This part closes the outer end of a half shelf on a folding serving cart, and holds the half's two long edges apart. 120,000 are needed a year.

Datum: the shelf's outer end and the underside of its edges.

- The long edges are solid steel, 13 mm high, with inner faces 374 mm apart.
- The last slat's edge lies 11.75 mm in from the shelf's end. A 4 mm wire rises between that slat and this part at mid-width, is fixed to it, and ends 4.5 mm above the underside.
- Two pivot tubes, 15 mm in diameter, touch the underside. Their axis is 3 mm in from the end and 7.5 mm below the underside, and they cover the last 8 mm at each end of this part.
- Load: up to 32 N down from the wire at mid-width.
- In storage the shelf stands nearly upright with this end down, in damp air. Water must not stay inside.

The load is small, so a thin tube on edge does the job: S235, 13 x 6 x 0.8 mm, sawn square to 374 mm. At 13 mm high it runs flush with the long edges. At 6 mm thick it leaves 1.75 mm between the wire and the last slat. The wire's 32 N gives 32 × 374 / 4 = 3,000 Nmm, and about 39 MPa.

Welding the tube between two solid edges closes both its ends. Two 4 mm holes, 8 mm from the ends, therefore vent it during welding and baking. They are drilled in the wall that faces outward. That wall looks down when the shelf stands in storage, so water that has got in drains out again.

The part in CadQuery (millimetres):

```python
"""End rim, laid on its side with its centre at the origin: +x is up in the shelf, -z faces outward."""

import cadquery as cq

SLIM = (6, 13, 0.8, 1.5)  # thickness, height, wall, corner radius
SHELF_W = 384
RIM_W = 5
VENT_D, VENT_IN = 4, 8  # vents of the closed tubes
END_RIM, END_RIM_L = (SLIM[1], SLIM[0], *SLIM[2:]), SHELF_W - 2 * RIM_W
RIM_VENTS = [(0, s * (END_RIM_L / 2 - VENT_IN)) for s in (-1, 1)]  # they face down and drain when the cart is folded

w, h, wall, r = END_RIM

bore = (
    cq.Workplane("XY")
    .box(w - 2 * wall, END_RIM_L, h - 2 * wall)
    .edges("|Y")
    .fillet(r - wall)
)
vents = cq.Workplane("XY").pushPoints(RIM_VENTS).circle(VENT_D / 2).extrude(-h)

tube = (
    cq.Workplane("XY")
    .box(w, END_RIM_L, h)
    .edges("|Y")
    .fillet(r)
    .cut(bore)
    .cut(vents)
)

result = tube
```
